Design the hinge pin that ties a roof light's sash to its opener's chain. A fitter must be able to free the sash with a plain screwdriver.

Positions run along the pin from the middle of the forked block that holds it:
- The block's cheeks reach from 10.5 to 24 mm on each side.
- Its bore is 5.1 mm, open at +24 and ending in a drilled cone at −14. A 4.2 mm clearance hole runs on to −16, and an M4 thread from there to −24.
- The chain's link turns on the pin, 90° each way, on a land of 5.1 mm bore, 5.6 mm wide and centred at +3.25.
- Load: 400 N across the pin, in either direction, and 610 N if the motor stalls.
- The fork must not be squeezed, and the pin must not work loose.
- Outdoor air reaches it when the window is open. 10,000 a year.

The pin stops on its own shoulder, not under its head. Where the 5 mm shank steps down to the M4 tip, a cone seats on the floor of the bore at −14. The head then stands 0.3 mm clear of the block, so tightening cannot draw the cheeks together.

The shank is checked in bending over the 21 mm gap. With the stall's 610 N as a point load at +3.25, the moment is 610 × 13.75 × 7.25 / 21 = 2,900 N mm. On 5 mm that is 236 MPa, which cold-worked stainless 304 carries, and the wide land lowers it.

The head is 8 mm across with a slot 1.2 mm wide and 1.6 mm deep for the screwdriver. A locking patch on the thread keeps the pin from working loose as the link turns.

Head and reduced tip are cold-formed from wire, and the thread is rolled, so little is cut besides the slot.

CAD program (CadQuery, mm):

```python
"""Sash pin. A screwdriver takes it out, which frees the sash; its M4 tip has a locking patch."""

import cadquery as cq

SASH_PIN_D = 5
SASH_HEAD_D = 8
SASH_HEAD_H = 3.5
SASH_BORE, SASH_THREAD = SASH_PIN_D + 0.1, 4
CROSS_LONG = 48

DRILL_POINT = 0.6  # the depth of a drill's cone, for each mm of its radius
CROSS_END = CROSS_LONG / 2
SASH_FLOOR = -14
SASH_NECK, SASH_TOP = CROSS_END + 0.3, CROSS_END + SASH_HEAD_H
SASH_SLOT_WIDE, SASH_SLOT_DEEP = 1.2, 1.6


def sash_profile(tip_d):
    seat = lambda d: (d / 2, SASH_FLOOR - DRILL_POINT * (SASH_BORE - d) / 2)
    return [(0, -CROSS_END), (tip_d / 2 - 0.4, -CROSS_END), (tip_d / 2, 0.5 - CROSS_END), seat(tip_d), seat(SASH_PIN_D), (SASH_PIN_D / 2, SASH_NECK),
            (SASH_HEAD_D / 2, SASH_NECK), (SASH_HEAD_D / 2, SASH_TOP - 0.6), (SASH_HEAD_D / 2 - 0.6, SASH_TOP), (0, SASH_TOP)]


pin = cq.Workplane("XZ").polyline(sash_profile(SASH_THREAD)).close().revolve(360, (0, 0), (0, 1))
slot = (
    cq.Workplane("XY", origin=(0, 0, SASH_TOP))
    .rect(SASH_HEAD_D, SASH_SLOT_WIDE)
    .extrude(-SASH_SLOT_DEEP)
)

result = pin.cut(slot)
```
